An open toothed belt pulls a slider along a robot's arm. Both belt ends meet at the slider and must be gripped there by this part.

- Belt: HTD 3M, 15 mm wide, 3 mm pitch; its back is 1.3 mm thick without the teeth. The back lies on the slider's flat face, in which four 6.1 mm counterbores open under the belt, 22 mm apart along it and 7.5 mm across it.
- Slider: M3 threads, right through its 10.5 mm wall, 18 mm apart along the belt and 21 mm across it, centred on the belt. The recess round them is 38 mm high across the belt.
- The belt's return run passes 18 mm from that face.
- Pull on one belt end: 210 N at most, reversing at every stroke.
- The belt must come out for replacement with a hex key.
- Needed: 200 a year.

The belt must be held by its teeth, because friction alone would creep under a reversing pull. The clamp is a toothed jaw, 38 x 28 x 5 mm, milled from 6061-T6 and anodised.

Twelve tooth gaps at 3 mm pitch give each belt end six teeth. At 210 N that is 35 N a tooth. Three of the six lie partly over the slider's counterbores; if they bore nothing, the other three would take 70 N each. The groove for the belt's back is 15.6 mm wide, so a 15 mm belt drops in and stays straight. It is 1.2 mm deep against a back of 1.3 mm, so the screws squeeze the belt by 0.1 mm before the jaw meets the slider.

The tooth gaps go 1.2 mm deeper, which leaves 2.6 mm of metal behind them. Four 3.4 mm holes pass the M3 screws outside the belt's edges. With 3 mm heads the clamp stands 8 mm high, well short of the return run.

CAD program (CadQuery, mm):

```python
"""Y belt clamp."""

import cadquery as cq

CLEARANCE = {2: 2.4, 2.5: 2.9, 3: 3.4, 4: 4.5, 5: 5.5, 6: 6.6, 8: 9}
BELT_W, BELT_T = 15, 1.3

CLAMP, CLAMP_HOLES = (38, 28, 5), (18, 21)
BELT_PITCH, CLAMP_TEETH, TOOTH_GAP = 3, 12, (2.1, 1.2)  # HTD 3M; six teeth hold each end of the belt


def belt_clamp(hole):
    """A toothed jaw whose groove is 0.1 shallower than the belt's back."""
    groove = BELT_T - 0.1
    channel = cq.Workplane("XY").rect(CLAMP[0], BELT_W + 0.6).extrude(groove)
    teeth = (
        cq.Workplane("XY")
        .rarray(BELT_PITCH, 1, CLAMP_TEETH, 1)
        .slot2D(BELT_W - 0.6 + TOOTH_GAP[0], TOOTH_GAP[0], 90)
        .extrude(groove + TOOTH_GAP[1])
    )
    return (
        cq.Workplane("XY")
        .box(*CLAMP, centered=(True, True, False))
        .cut(channel)
        .cut(teeth)
        .faces(">Z")
        .workplane(origin=(0, 0, CLAMP[2]))
        .rarray(*CLAMP_HOLES, 2, 2)
        .hole(hole)
    )


result = belt_clamp(CLEARANCE[3])
```
